This is the backbone of a linear module with 550 mm of stroke; it bolts to a machine frame and runs from x 5 to x 830. y is from the centre line, z from the frame.

- Two rails, 15 x 750, centred on x 445, y ±39, undersides at z 20; 13 M4 screws each, at 60 pitch. The −y rail sets the direction. Block skirts ride 4.5 above the rail bed.
- Tension block on z 20: M5 at x 13, 33, 53, y ±39.
- End plate at x 830: M4 at y/z ±36/11, ±64.5/20, ±64.5/47. End cap at x 5: M3 at ±64.5/5.5.
- Frame: M6 bolts in rows at y ±50, any spacing; 6 mm dowels at x 115 and 775, y −36.
- Sensors for 5 mm profile slots, both sides, z 37. M4 earth screw, +y side, x 770, z 23, with a serrated washer between lug and base.
- Carriage: inside y ±57 up to z 58.5, then out over the sides.

Load 350 N; bumper hits 11.5 kN. We need 500 a year.

Nearly everything here runs the full length, so I extrude the section in 6063-T6 and mill only seats, ends, holes and pockets, then anodise. The serrated washer at the earth screw bites through the anodising to bare metal. The frame bolts have no fixed spacing, so two T-slots in the underside take sliding nuts. A 25 mm pocket near one end of each slot, 4 deep, cuts through the 3 mm lip and lets the nuts in.

The floor is hollow, with a 60 x 9 void that saves weight between the rails. The seats stay solid enough for threads 11.5 deep. Both seats are milled in one set-up. The −y rail lies against a shoulder 2.5 high, below the block skirts at 4.5. The other shoulder is cut back 0.5 so that the second rail can be set parallel.

The side walls are 10 thick because the sensor slots go 6.35 deep, leaving 3.65. They are 3 mm outside the carriage's legs and stop at z 56, 2.5 mm under its wings.

CAD program (CadQuery, mm):

```python
"""Base."""

import math
import cadquery as cq

WIDTH, HEIGHT = 140, 84
SIDE_TOP, FLANK_Y, CROWN_Y, SHOULDER_ANGLE = 48, 55, 30, 15
FOOT_R, SIDE_R = 2, 15
CAP_T = 5
CAP_SCREWS = [(-64.5, 5.5), (64.5, 5.5)]
BASE_L, BASE_H = 825, 56
BASE_END = CAP_T + BASE_L
WALL_Y, GUTTER_Y, GUTTER_Z = 60, 50, 14
DECK_Y, DECK_Z, SEAT_Z, SHOULDER_Z = 29, 19, 20, 22.5
VOID_W, VOID_H, VOID_Z = 60, 9, 8.5
RELIEF = 0.5  # only the -y rail lies against a shoulder
LINE_Z, LINE_DEPTH = 14.5, 1
SLOT_I5, SIDE_SLOT_Z = (5, 1.8, 11.5, 6.35), 37  # profile slot I5 for sensors: mouth, lip, width, depth
SLOT_I6, FOOT_SLOT_Y = (6.2, 3, 16.3, 9.75), 50  # profile slot I6 for the mounting nuts
NUT_ENTRY = (25, SLOT_I6[2], 4, 4)  # the mounting nuts go in here: length, width, corner, depth
NUT_ENTRIES = [(35, s * FOOT_SLOT_Y) for s in (-1, 1)]
BASE_DOWELS, BASE_DOWEL_D, DOWEL_DEPTH = [(115, -36), (775, -36)], 6, 8  # H7, under the -y rail
BASE_SCREWS = [(s * y, z) for s in (-1, 1) for y, z in ((36, 11), (64.5, 20), (64.5, 47))]
EARTH = (770, WIDTH / 2, 23)
RAIL_W = 15
RAIL_PITCH = 60
RAIL_HOLES = 13
RAIL_X, RAIL_Y = 445, 39
RAIL_SCREWS = [(RAIL_X + (k - (RAIL_HOLES - 1) / 2) * RAIL_PITCH, s * RAIL_Y) for s in (-1, 1) for k in range(RAIL_HOLES)]
TENSION_SCREWS = [(x, s * RAIL_Y) for x in (13, 33, 53) for s in (-1, 1)]
SCREW = {3: (0.5, 3.4, 6.5, 3.5, 5.5, 2.5), 4: (0.7, 4.5, 8, 4.5, 7, 3), 5: (0.8, 5.5, 9.5, 5.5, 8.5, 4), 6: (1, 6.6, 11, 6.5, 10, 5)}
THREAD = {3: 8, 4: 12, 5: 12.5, 6: 14}  # usual depth of a blind thread
SEAT_THREAD = 11.5


def core(d):
    return round(d - SCREW[d][0], 1)


def drilled(d, depth):
    return depth + 3 * SCREW[d][0]


def holes(face, points, d, depth):
    """Cylinders along the normal of the face, or against it if the depth is negative."""
    return face.pushPoints(points).circle(d / 2).extrude(depth)


def tapped(face, points, d, depth=None, way=-1):
    """Blind threads that run along (1) or against (-1) the normal of the face."""
    depth = depth or THREAD[d]
    thread = holes(face, points, d, way * depth)
    return thread.union(holes(face, points, core(d), way * drilled(d, depth)))


def symmetric(half):
    """A bar along the base from the corners (u, v, radius) of the right half of its outline."""
    corners = half + [(-u, v, r) for u, v, r in reversed(half)]
    bar = (
        cq.Workplane("YZ", origin=(CAP_T, 0, 0))
        .polyline([c[:2] for c in corners])
        .close()
        .extrude(BASE_L)
    )
    for u, v, r in corners:
        if r:
            middle = (CAP_T + BASE_L / 2, u, v)
            bar = bar.edges(cq.selectors.NearestToPointSelector(middle)).fillet(r)
    return bar


def t_slot(mouth, lip, width, depth):
    return symmetric([(mouth / 2, -1, 0), (mouth / 2, lip, 0.4), (width / 2, lip, 0.4), (width / 2, depth - (width - mouth) / 2, 0.4), (mouth / 2, depth, 0.4)])


def base_profile():
    shoulder = RAIL_Y + RAIL_W / 2
    flank_z = HEIGHT - (FLANK_Y - CROWN_Y) * math.tan(math.radians(SHOULDER_ANGLE))
    # the flank ends at the top of the base
    top_y = WIDTH / 2 - (WIDTH / 2 - FLANK_Y) * (BASE_H - SIDE_TOP) / (flank_z - SIDE_TOP)
    profile = symmetric([
        (WIDTH / 2, 0, FOOT_R), (WIDTH / 2, SIDE_TOP, SIDE_R), (top_y, BASE_H, 2), (WALL_Y, BASE_H, 2),
        (WALL_Y, GUTTER_Z, 3), (GUTTER_Y, GUTTER_Z, 3), (GUTTER_Y, SHOULDER_Z, 1), (shoulder, SHOULDER_Z, 0),
        (shoulder, SEAT_Z, 0), (DECK_Y, SEAT_Z, 0), (DECK_Y - 1, DECK_Z, 0),
    ])
    profile = profile.cut(
        cq.Workplane("XY", origin=(CAP_T, shoulder, SEAT_Z))
        .box(BASE_L, RELIEF, SHOULDER_Z - SEAT_Z, centered=False)
    )
    profile = profile.cut(
        cq.Workplane("YZ", origin=(CAP_T, 0, VOID_Z))
        .rect(VOID_W, VOID_H)
        .extrude(BASE_L)
        .edges("|X")
        .fillet(3)
    )
    foot_slot = t_slot(*SLOT_I6)
    side_slot = t_slot(*SLOT_I5)
    for side in (-1, 1):
        profile = profile.cut(foot_slot.translate((0, side * FOOT_SLOT_Y, 0)))
        profile = profile.cut(
            side_slot.rotate((0, 0, 0), (1, 0, 0), side * 90)
            .translate((0, side * WIDTH / 2, SIDE_SLOT_Z))
        )
    return profile.cut(
        cq.Workplane("YZ", origin=(CAP_T, 0, 0))
        .pushPoints([(-WIDTH / 2, LINE_Z), (WIDTH / 2, LINE_Z)])
        .polygon(4, 2 * LINE_DEPTH)
        .extrude(BASE_L)
    )


seat = cq.Workplane("XY", origin=(0, 0, SEAT_Z))
near_end = cq.Workplane("YZ", origin=(CAP_T, 0, 0))
far_end = cq.Workplane("YZ", origin=(BASE_END, 0, 0))
side_face = cq.Workplane("XZ", origin=(0, EARTH[1], 0))
foot = cq.Workplane("XY")

base = (
    base_profile()
    .cut(tapped(seat, RAIL_SCREWS, 4, SEAT_THREAD))
    .cut(tapped(seat, TENSION_SCREWS, 5, SEAT_THREAD))
    .cut(tapped(near_end, CAP_SCREWS, 3, way=1))
    .cut(tapped(far_end, BASE_SCREWS, 4))
    .cut(holes(side_face, [(EARTH[0], EARTH[2])], 4, WIDTH / 2 - WALL_Y))
    .cut(holes(foot, BASE_DOWELS, BASE_DOWEL_D, DOWEL_DEPTH))
)

length, width, corner, depth = NUT_ENTRY
base = base.cut(
    cq.Workplane("XY")
    .pushPoints(NUT_ENTRIES)
    .rect(length, width)
    .extrude(depth)
    .edges("|Z")
    .fillet(corner)
)

result = base
```
